A crop-spraying drone stands on four sloping tube legs. This part joins one leg to the frame's corner above it, and a bent leg must come off it in the field.

Datum: the point where the leg's axis meets the corner's level underside.

- Leg: tube 28 x 1.2 mm, 30 degrees from upright. Its square-cut top lies 16 mm down the leg's axis. An M4 screw crosses it 44 mm down, square to the plane of the lean.
- Corner and hollow post above: one upright 19 mm bore through the datum.
- An M8 bolt comes down that bore; its tip ends 28 mm above the datum.
- A 4 mm pin stands 6 mm out of the underside, 12.8 mm from the bore's axis, on the side toward the foot.
- A hard landing bends the joint with 220 N m.
- Outdoors, with fertiliser and wash water.
- 800 a year.

The joint must pass 220 N m round a 30 degree corner, and I design for 250. The narrowest place is the upright shank, 18.95 mm thick to slide into the 19 mm bore. There 250 N m gives 250,000 / 668 = 374 MPa, which calls for 7075-T6. The shank is 48 mm long, so it reaches well up the bore and carries the bending itself; the M8 bolt only keeps it home. The thread starts at the top and stops over 20 mm above the root, so the root stays solid.

The lower shank is 25.2 mm thick and stands 56 mm deep in the leg. A 19.5 mm bore lightens it and leaves a 2.85 mm wall, at about 250 MPa. The cross screw's hole lies on the neutral axis.

It is milled from flat bar: the leg's shank first, then on an angle plate the level shoulder, the upright shank and the pin's hole. Then it is anodised black, for bare 7075-T6 pits in fertiliser; the shank's 18.95 mm and the pin's hole are held with the coat on.

The model, in CadQuery:

```python
"""Leg spigot. One shank stands in the leg, the other through the corner in the post; they are designed for 250 N m, and the tie bolt only keeps them home.
The origin is the datum, but z runs up the leg's axis, 30 degrees from upright; LEVEL is the plane of the corner's underside."""

import math

import cadquery as cq

CLEAR = {3: 3.4, 4: 4.5, 6: 6.6, 8: 8.5}
PITCH = {3: 0.5, 4: 0.7, 6: 1.0, 8: 1.25}
LEAD_IN = 0.5
RAW_GAP = 0.4
RUN_PLAY = 0.05
POST_BORE = 19
LEG_D = 28
LEG_WALL = 1.2
LEG_TILT = 30
LEG_COLLAR, LEG_SPIGOT, LEG_SCREW, LEG_STUD = 16, 56, 28, 48
LEG_SPIGOT_D, LEG_SPIGOT_BORE, LEG_SPIGOT_HOLLOW = LEG_D - 2 * LEG_WALL - RAW_GAP, 19.5, 54
TIE_THREAD = 23
DOWEL_D = 4
DOWEL_R = 12.8
DOWEL_HOLE = 6.5
DOWEL_FIT = 0.02


def half_section(points):
    """A turned piece's half section, as (radius, z)."""
    return cq.Workplane("XZ").polyline(points).close()


tilt = math.radians(LEG_TILT)
LEVEL = cq.Plane(origin=(0, 0, 0), xDir=(math.cos(tilt), 0, -math.sin(tilt)), normal=(math.sin(tilt), 0, math.cos(tilt)))
LEG_SPIGOT_END, LEG_STUD_D = -LEG_COLLAR - LEG_SPIGOT, POST_BORE - RUN_PLAY

r = LEG_SPIGOT_D / 2
piece = (
    half_section([(0, LEG_SPIGOT_END), (r - LEAD_IN, LEG_SPIGOT_END), (r, LEG_SPIGOT_END + LEAD_IN), (r, -LEG_COLLAR), (LEG_D / 2, -LEG_COLLAR),
                  (LEG_D / 2, LEG_D / 3), (0, LEG_D / 3)])
    .revolve(360, (0, 0, 0), (0, 1, 0))
    .cut(cq.Workplane(LEVEL).rect(2 * LEG_D, 2 * LEG_D).extrude(LEG_D))
    .faces("<Z").workplane().hole(LEG_SPIGOT_BORE, LEG_SPIGOT_HOLLOW)
)

# Blind thread, with the core drilled two pitches further.
stud = (
    cq.Workplane(LEVEL)
    .circle(LEG_STUD_D / 2)
    .extrude(LEG_STUD)
    .faces(">Z").edges().chamfer(LEAD_IN)
    .faces(">Z").workplane()
    .cboreHole(round(8 - PITCH[8], 1), 8, TIE_THREAD, TIE_THREAD + 2 * PITCH[8])
)

dowel_hole = cq.Workplane(LEVEL).center(DOWEL_R, 0).circle((DOWEL_D + DOWEL_FIT) / 2).extrude(-DOWEL_HOLE)
screw_hole = cq.Workplane("XZ").center(0, -LEG_COLLAR - LEG_SCREW).circle(CLEAR[4] / 2).extrude(LEG_D, both=True)

result = piece.union(stud).cut(dowel_hole).cut(screw_hole)
```
